Two of these bring the current from a car door's plug to a window motor's chokes. Each is embedded in the plastic brush holder. Distances are from the shaft's axis, heights from the underside of the holder's arm.

- Plug end: a 2.8 x 0.8 mm tab to ISO 8092, centred at 33.4, tip at height 15, free above 6.
- Motor end: a choke's lead is welded on at 13.3, height 10; a capacitor is soldered across the tops at height 11.
- The holder's arm between them is 6 mm high.
- A signal lead 0.95 mm high crosses underneath. Its centre is at height 1.3 out to 32, then climbs to 3.5 at 39. Keep 1 mm of plastic between.
- Current: 6 A running, 20.5 A for moments at stall.
- 2,000,000 a year.

Both ends lie in one plane, so the terminal can be a flat U, blanked from 0.8 mm brass with no bends. That thickness is the tab's own. Brass is springy enough for a plug tab and conducts well; tin helps contact and solder.

The run between the ends is 2 mm high, at heights 3.1 to 5.1, inside the arm. At 20.5 A its 1.6 mm² loses only about a third of a watt over 20 mm.

The outer lower corner is cut off at a slant. Left square, it would come within 0.4 mm of the climbing signal lead; cut, the gap is 1.1 mm.

The motor end is 2 mm wide and rises to 11, which leaves room for the weld below the capacitor. The tab's tip is bevelled at its two narrow edges, and all corners are rounded for the die. If its broad faces ran square to the end, the full 0.8 mm would butt against the socket's springs and scrape them. So the die also coins a bevel on each face, 0.2 mm deep over the last 0.8 mm, which leaves the tip 0.4 mm thick.

The part in CadQuery (millimetres):

```python
"""Power terminal, drawn lying flat: x = 0 is the shaft's axis, with the plug end at -x, and y is the height above the underside of the holder's arm."""

import cadquery as cq

FLOOR = 3
BLADE_X = -33.4
BLADE_W = 2.8
BLADE_T = 0.8
BLADE_TOP = 15
COIN_L = 0.8  # length and depth of the bevel on each broad face of the tab's tip
COIN_DEPTH = 0.2
TAB_X, TAB_W, TAB_TOP = -13.3, 2, 11

left, right, base = BLADE_X - BLADE_W / 2, BLADE_X + BLADE_W / 2, FLOOR + 0.1

result = (
    cq.Workplane("XY")
    .polyline([
        (left, base + 1.2),
        (right - 0.5, base),
        (TAB_X + TAB_W / 2, base),
        (TAB_X + TAB_W / 2, TAB_TOP),
        (TAB_X - TAB_W / 2, TAB_TOP),
        (TAB_X - TAB_W / 2, base + TAB_W),
        (right, base + TAB_W),
        (right, BLADE_TOP - 1.2),
        (right - 0.6, BLADE_TOP),
        (left + 0.6, BLADE_TOP),
        (left, BLADE_TOP - 1.2),
    ])
    .close()
    .extrude(BLADE_T)
    .edges("|Z")
    .fillet(BLADE_T / 2)
)

# The coined lead-in; each cutter runs on past the tip and the face
for face, way in ((0, 1), (BLADE_T, -1)):
    result = result.cut(
        cq.Workplane("YZ")
        .polyline([
            (BLADE_TOP - 2 * COIN_L, face - way * COIN_DEPTH),
            (BLADE_TOP + COIN_L, face - way * COIN_DEPTH),
            (BLADE_TOP + COIN_L, face + way * 2 * COIN_DEPTH),
        ])
        .close()
        .extrude(left - 1)
    )
```
